Where a crane's hoist rope enters the boom from the winch, a roller carries it, so that slack rope doesn't drag on steel edges.

Datum: the roller's fixed pin, 11.95 mm in diameter.
- The 6 mm rope runs across the pin with its underside 12 mm above the pin's axis.
- It wanders as the drum fills, up to 40 mm to one side and 20 mm to the other.
- The boom's inner walls are 104 mm apart, and the pin passes through both.
- Rope speed is up to 0.2 m/s, both ways. The rope is nearly straight here; allow 200 N for slapping.
- Grit and water get in, and nobody will oil it often.

The yearly need is 30.

The rope wanders, so the roller is a plain cylinder and not a grooved wheel. It is 102 mm long, which fills the boom but for 1 mm at each side; rope can't slip down beside it. An outside diameter of 24 mm brings its top to the rope's underside.

At 0.2 m/s it turns at about 160 rpm under almost no load: 200 N over a 12 × 102 mm bore is 0.16 MPa. Rolling bearings would need seals against the grit. Phosphor bronze runs straight on the steel pin, so the roller is its own bearing, and being softer than the rope it wears first.

It is turned from bar, then drilled and reamed to 12 mm, which leaves 0.05 mm of play on the pin and a 6 mm wall to wear. The edges have 0.5 mm chamfers.

The part in FreeCAD (millimetres):

```python
"""Rope roller."""

import FreeCAD as App
import Part
from FreeCAD import Vector

BOOM_W = 120
BOOM_WALL = 8  # hot-finished tube with its inside seam scarfed
ROLLER_D = 24
ROLLER_PIN_D = 12
ROLLER_L = BOOM_W - 2 * BOOM_WALL - 2


def half_section(corners):
    """The section of a turned piece, through corners (r, z) or (r, z, chamfer)."""
    points = [Vector(c[0], 0, c[1]) for c in corners]
    outline = []
    for i, c in enumerate(corners):
        p = points[i]
        if len(c) == 3:
            before = points[i - 1] - p
            after = points[(i + 1) % len(points)] - p
            outline.append(p + before * (c[2] / before.Length))
            outline.append(p + after * (c[2] / after.Length))
        else:
            outline.append(p)
    return Part.Face(Part.makePolygon(outline + [outline[0]]))


def ring_section(bore, outside, length, edge=0.0):
    corners = [(bore / 2, 0), (outside / 2, 0), (outside / 2, length), (bore / 2, length)]
    return half_section([(*c, edge) if edge and c[0] else c for c in corners])


roller = ring_section(ROLLER_PIN_D, ROLLER_D, ROLLER_L, 0.5).revolve(
    Vector(0, 0, 0), Vector(0, 0, 1), 360
)

result = roller
Part.show(result)
```
